- Housing on a round robot's steel deck, for loudspeaker, two distance sensors and operator controls.
- Datum: body axis on the deck, 832 mm above the floor; x right, y rearward. Stay within radius 235.
- Deck: M5 threads at radius 215, ±114° and ±156° from the front; 5.5 mm holes at (±135, −31).
- A 90 mm mast rises at y 45. Its clamps and their brackets, 172 mm wide, end 255 mm up. The housing is lowered over both.
- A flat face plate starts at y −47 and leans back 4.8°. M4 screws at (0, 252) and (±172, 16), measured up the plate. Behind it: speaker, 82 mm square, 45 up; sensors at ±63, 180 up.
- Rear controls: three 22 mm switches and a 20 mm charging socket, on an upright wall of at most 5 mm. The stop button takes blows of 100 N.
- 12 a year.

The shell tapers, leans in front and needs bosses, lugs and a raised control panel. From sheet that would be many joints, and a mould can't pay at 12 a year. I print it in one piece in PA12, with a 3.5 mm wall, then fill and paint it.

It is 334 mm high and narrows from 394 mm at the deck to 252 mm on top. The mast hole is 91.5 mm, which leaves 0.75 mm all round, so the shell does not locate the mast.

Two tapered pegs under the front sills drop into the deck's holes and place the tower. Four lugs, 6 mm thick, are then screwed down from outside. The usual ±0.3% of so large a print shifts them up to 0.7 mm from the pegs, and each peg by 0.4 mm. So the lugs' holes are 6.6 mm, which leaves an M5 screw 0.8 mm each way; the usual coarse hole of 5.8 mm would leave only 0.4 mm. The pegs' roots are 4.6 mm, with 0.45 mm each way in the deck's holes, where 5.1 mm would leave only 0.2 mm.

The front is open behind the face plate, with three bosses for melted-in M4 inserts. The same ±0.3% shifts the lower two by up to 0.5 mm each, and the upper one by 0.7 mm from their line, where the face plate's 4.5 mm holes leave an M4 screw 0.25 mm each way. I ask the face plate's designer to open them to 5.5 mm, which leaves 0.75 mm. The controls sit in an upright 120 x 130 mm panel with a 4 mm wall, within the switches' limit. The key switch's hole has a notch, so that it can't turn.

CAD program (build123d, mm):

```python
"""Tower. z counts from the floor; the deck lies at z = 832."""

import math
from build123d import *

SIDES = (-1, 1)
PANEL_T = 3
DECK_T = 4
SHOULDER_Z = 832
FRONT_Y = -50  # front of the face plate, at the deck
TOWER_TOP, TOWER_WALL, TOWER_CORNER, TOWER_FLANK, TOWER_BROW = 1166, 3.5, 5, 40, 40
TOWER_FOOT, TOWER_CROWN = (197, FRONT_Y + PANEL_T, 208), (126, -19, 156)  # half width, front, back
FACE_LEAN = math.degrees(math.atan((TOWER_CROWN[1] - TOWER_FOOT[1]) / (TOWER_TOP - SHOULDER_Z)))
FACE_SCREWS = [(0, 252), (-172, 16), (172, 16)]
FACE_WINDOW = [(-150, 5), (150, 5), (112, 212), (-112, 212)]
MOUTH_UP = 45
SPEAKER_W = 82
TOWER_LUGS, LUG_R, LUG_T, SILL_PEGS, PEG_HOLE, SILL_T, SILL_W = (-156, -114, 114, 156), 215, 6, [(-135, -31), (135, -31)], 5.5, 7, 22
LUG_HOLE = 6.6  # for M5, and wide enough for the print's 0.3% either way
POD_Y, POD_Z, POD_W, POD_H, POD_WALL = 197, 1010, 120, 130, 4  # operator panel
STOP_AT, KEYSWITCH_AT, START_AT, CHARGE_AT = (0, 30), (-34, -26), (0, -34), (34, -26)
MAST_Y = 45
MAST_D = 90
UNDER = (Align.CENTER, Align.CENTER, Align.MAX)
TO_REAR = Rot(0, 0, 180) * Rot(90, 0, 0)  # z to the rear, y up


def polar(r, bearing):
    return r * math.sin(math.radians(bearing)), -r * math.cos(math.radians(bearing))


def drill(d, places, deep):
    """Holes that reach so far to both sides of each place."""
    with Locations(*places):
        Cylinder(d / 2, 2 * deep, mode=Mode.SUBTRACT)


FACE_PLANE = Pos(0, TOWER_FOOT[1], SHOULDER_Z) * Rot(90 - FACE_LEAN, 0, 0)
POD_PLANE = Pos(0, POD_Y, POD_Z) * TO_REAR
TOWER_BOLTS = [polar(LUG_R, a) for a in TOWER_LUGS]


def tower_section(z, inset):
    """Flat in front, straight flanks, half an ellipse behind."""
    share = (z - SHOULDER_Z) / (TOWER_TOP - SHOULDER_Z)
    half, front, back = (a + (b - a) * share for a, b in zip(TOWER_FOOT, TOWER_CROWN))
    waist, half, front, back = front + TOWER_FLANK, half - inset, front + inset, back - inset
    with BuildSketch(Plane.XY.offset(z)) as section:
        with BuildLine():
            Polyline((-half, waist), (-half, front), (half, front), (half, waist))
            Spline([(half * math.cos(t), waist + (back - waist) * math.sin(t)) for t in (k * math.pi / 12 for k in range(13))], tangents=[(0, 1), (0, -1)])
        make_face()
    return section.sketch


def tower_form(inset):
    """Its front rolls over into the top in a wide brow."""
    with BuildPart() as form:
        loft([tower_section(z, inset) for z in (SHOULDER_Z - inset, TOWER_TOP - inset)], ruled=True)
        fillet(form.edges().group_by(Axis.Z)[-1].sort_by(Axis.Y)[0], TOWER_BROW - inset)
        fillet([e for e in form.edges() if abs(e.center().X) > 1 and e.center().Y < 0 and e.center().Z > SHOULDER_Z], TOWER_CORNER - inset / 2)  # up both corners, and on round the crown
    return form.part


with BuildPart() as tower:
    add(tower_form(0))
    with BuildSketch(Plane(POD_PLANE)):
        RectangleRounded(POD_W, POD_H, 16)
    extrude(amount=-70)
    fillet(tower.faces().filter_by(Plane.XZ).sort_by(Axis.Y)[-1].edges(), 3)
    with BuildSketch(Plane.XY.offset(SHOULDER_Z)):  # lugs, screwed down from outside
        for a in TOWER_LUGS:
            SlotCenterPoint(polar(LUG_R - 15, a), polar(LUG_R, a), 16)
    extrude(amount=LUG_T)
    add(tower_form(TOWER_WALL), mode=Mode.SUBTRACT)
    with BuildSketch(Plane(POD_PLANE).offset(-POD_WALL)):
        RectangleRounded(POD_W - 2 * POD_WALL, POD_H - 2 * POD_WALL, 12)
    extrude(amount=-80, mode=Mode.SUBTRACT)
    drill(22.3, [POD_PLANE * Pos(*at) for at in (STOP_AT, KEYSWITCH_AT, START_AT)], POD_WALL + 1)  # IEC 60947-5-1 panel holes
    with Locations(POD_PLANE * Pos(*KEYSWITCH_AT) * Pos(0, 11, 0)):
        Box(3.4, 4, 2 * POD_WALL + 2, mode=Mode.SUBTRACT)
    drill(20.3, [POD_PLANE * Pos(*CHARGE_AT)], POD_WALL + 1)
    with BuildSketch(Plane(FACE_PLANE)) as window:
        Polygon(*FACE_WINDOW, align=None)
        fillet(window.vertices(), 10)
    extrude(amount=TOWER_WALL + 1, both=True, mode=Mode.SUBTRACT)
    with Locations(FACE_PLANE * Pos(0, MOUTH_UP - 10, 0)):  # the speaker comes down to the deck
        Box(SPEAKER_W + 6, SPEAKER_W, 2 * TOWER_WALL + 2, mode=Mode.SUBTRACT)
    with Locations(*[FACE_PLANE * Pos(x, y, -1) for x, y in FACE_SCREWS]):
        Cylinder(6, 9, align=UNDER)
    drill(5, [FACE_PLANE * Pos(x, y) for x, y in FACE_SCREWS], 11)
    drill(LUG_HOLE, [(x, y, SHOULDER_Z) for x, y in TOWER_BOLTS], LUG_T + 1)
    with Locations(*[(s * (SPEAKER_W / 2 + 77), TOWER_FOOT[1] + 1, SHOULDER_Z) for s in SIDES]):  # sills, with pegs that locate the tower on the deck
        Box(148, SILL_W, SILL_T, align=(Align.CENTER, Align.MIN, Align.MIN))
    with Locations(*[(x, y, SHOULDER_Z) for x, y in SILL_PEGS]):
        Cone(PEG_HOLE / 2 - 0.8, PEG_HOLE / 2 - 0.45, DECK_T, align=UNDER)  # the print shifts each peg by up to 0.4
    drill(MAST_D + 1.5, [(0, MAST_Y, TOWER_TOP)], TOWER_BROW)

result = tower.part
```
